This is the left side of a yoke that carries a tilting camera, and it holds the tilt servo. Origin: the tilt axis, with z up and y fore and aft, in mm.

At the top it meets a block 10 wide and 28 high, centred at z = 68, with M3 threads at z = 58 and 78. The servo stands upright with its output on the axis. Its case is 20 × 40.4, from z = −10.1 to 30.3, and sits outboard, while its ears lie on the plate's inner face. The ear holes are 10 × 49.5 apart. A flat lead, 3.6 × 1.2 mm, leaves the case's upper end and must pass when the servo is pushed in from inside.

A hard landing pulls down 43 N, 17 mm inboard of the plate; the servo can twist with 1.1 N m. Outdoor use. We make 500 a year.

The servo's window takes away most of the plate, so the strips beside it decide the width. At 34 mm overall, each strip is 6.7 mm wide. In 2 mm phenolic laminate the pull gives them 43 N / 27 mm² = 1.6 MPa, and the twist 3 more. The pull acts 17 mm inboard and also bends the sheet: 43 × 17 / 18.4 = 40 MPa at the upper ear holes, of about 100. Even if the strips took that bending without help from the servo's case, it would be 81. The thin sheet is enough, and routing cuts window and holes in one setting.

The window is 20.5 × 40.9 mm, with its middle 10.1 mm above the axis. A notch in its upper edge, 5 mm wide and 2.2 mm deep, lets the lead through. Four 3.2 mm holes match the ears.

The plate reaches 21 mm below the axis, which leaves about 5 mm of sheet under the lowest holes. Towards the top it narrows to 16 mm, and two holes take the block's screws.

CAD program (build123d, mm):

```python
"""Servo side plate, drawn lying flat: x and y here are the brief's y and z, and z runs inboard from the outer face."""

from build123d import *

THIN, THICK = 2, 3
M3_CLEAR = 3.2
BLOCK = 10
BLOCK_LENGTH = 28
BLOCK_B = (-10, 10)
SERVO = (40.4, 20)
SERVO_AXIS = 10.1
EAR_HOLES = (49.5, 10)
LEAD_NOTCH = 5
SERVO_MID = SERVO_AXIS - SERVO[0] / 2
SERVO_SCREWS = [(SERVO_MID + i * EAR_HOLES[0] / 2, j * EAR_HOLES[1] / 2) for i in (-1, 1) for j in (-1, 1)]
ROLL_Z = 158
TILT_Z = 90
SIDE_WIDTH = 34
SIDE_LOW = 21
Z = Vector(0, 0, 1)


def rounded(points, radius):
    with BuildSketch() as sketch:
        with BuildLine():
            FilletPolyline(*points, radius=radius, close=True)
        make_face()
    return sketch.sketch


def discs(points, d):
    with BuildSketch() as sketch:
        with Locations(*points):
            Circle(d / 2)
    return sketch.sketch


def servo_openings(x, y):
    """For an upright servo with its output at the lower end."""
    with BuildSketch() as openings:
        with Locations((x, y - SERVO_MID)):
            RectangleRounded(SERVO[1] + 0.5, SERVO[0] + 0.5, 1.1)
        add(discs([(x + across, y - along) for along, across in SERVO_SCREWS], M3_CLEAR))
    return openings.sketch


def side_plate_outline():
    """About the tilt axis."""
    rise = ROLL_Z - TILT_Z
    half, top, neck = SIDE_WIDTH / 2, rise + BLOCK_LENGTH / 2, BLOCK / 2 + THICK
    right = [(half, -SIDE_LOW), (half, rise + BLOCK_B[0]), (neck, top)]
    with BuildSketch() as outline:
        add(rounded(right + [(-y, z) for y, z in reversed(right)], 2 * THICK))
        add(discs([(0, rise + z) for z in BLOCK_B], M3_CLEAR), mode=Mode.SUBTRACT)
    return outline.sketch


with BuildPart() as plate:
    extrude(side_plate_outline(), THIN, Z)
    with BuildSketch():
        add(servo_openings(0, 0))
        with Locations((0, SERVO[0] - SERVO_AXIS)):  # lets the servo's lead through
            RectangleRounded(LEAD_NOTCH, LEAD_NOTCH, 1.1)
    extrude(amount=THIN, mode=Mode.SUBTRACT)

result = plate.part
```
